- Joins a thin drip tube to the outlet of a vacuum port, and pulls off by hand for soaking or autoclaving.
- Port outlet: male Luer cone, 6%, 3.96 mm at its tip, 8 long. It goes about 5.8 mm in.
- Drip tube: stainless, 1.6 mm outside, 1.2 inside, 12 long. It must never come loose or leak.
- Measured down from this part's upper face, the rims of the collection tubes lie at 13.0 to 15.2 mm, depending on the tube. The part must end above the highest rim. The drip tube must reach at least 5 mm below the lowest.
- No pocket where sample could stay behind.
- Push-on force 10 to 25 N; samples, methanol, acetonitrile.
- 24,000 a year.

The rims leave 13 mm of height, and the socket takes 8 of them. I make the hub 12 mm long, which clears the tallest tube by 1 mm.

It is turned from 316 bar, which bears soaking and autoclaving. The outside is 6 mm and knurled for grip, which leaves 0.85 mm of wall at the 4.29 mm mouth. The socket's floor is a cone that drains into a 1.2 mm bore, the same as the tube's, so the joint has no ledge.

The tube enters 2.5 mm and stops against a step. Its tip is then 21.5 mm down, 6.3 below the lowest rim. For the joint, a 3 mm nose is swaged down to 2.9. Its hole closes to 1.55 mm on the 1.6 mm tube and bites, with no adhesive for solvents to attack. A 45° cone leads from the nose to the full diameter.

CAD program (FreeCAD, mm):

```python
"""Needle hub."""

from math import radians, tan

import FreeCAD as App
import Part
from FreeCAD import Vector

LUER_TAPER = 0.06
LUER_MOUTH = 4.29
LUER_L = 8
HUB_D = 6
HUB_L = 12
HUB_NOSE_D = 3
HUB_NOSE_L = 2
NEEDLE_D = 1.6
NEEDLE_WALL = 0.2
NEEDLE_GRIP = 2.5
NEEDLE_BORE = NEEDLE_D - 2 * NEEDLE_WALL
HUB_DRILL, HUB_SWAGED, SWAGED_NOSE_D = 1.7, 1.55, 2.9  # the hub's nose is swaged until it bites into the tube
POINT = 118  # drill point


def section(*points):
    """Half section of a round piece, from (diameter, z) points."""
    corners = [Vector(d / 2, 0, z) for d, z in points]
    return Part.Face(Part.makePolygon(corners + corners[:1]))


def turned(face):
    """Round piece from its half section."""
    return face.revolve(Vector(0, 0, 0), Vector(0, 0, 1), 360)


def point_depth(d, angle=POINT):
    return d / 2 / tan(radians(angle / 2))


def groove(d, z, width):
    """Ring of inside diameter d, from z upward: cut away only to draw the nose as swaged."""
    return section((d, z), (2 * d, z), (2 * d, z + width), (d, z + width))


HUB_PROFILE = [(HUB_NOSE_D, -HUB_L), (HUB_NOSE_D, HUB_NOSE_L - HUB_L), (HUB_D, HUB_NOSE_L + (HUB_D - HUB_NOSE_D) / 2 - HUB_L)]
swaged = True

floor = LUER_MOUTH - LUER_TAPER * LUER_L
hub = turned(section(*HUB_PROFILE, (HUB_D, 0), (LUER_MOUTH, 0), (floor, -LUER_L),  # female Luer; the knurl is drawn plain
                     (NEEDLE_BORE, -LUER_L - point_depth(floor - NEEDLE_BORE)), (NEEDLE_BORE, -HUB_L)))
hub = hub.cut(Part.makeCylinder((HUB_SWAGED if swaged else HUB_DRILL) / 2, NEEDLE_GRIP, Vector(0, 0, -HUB_L)))
if swaged:
    hub = hub.cut(turned(groove(SWAGED_NOSE_D, -HUB_L, HUB_NOSE_L)))

result = hub
Part.show(result)
```
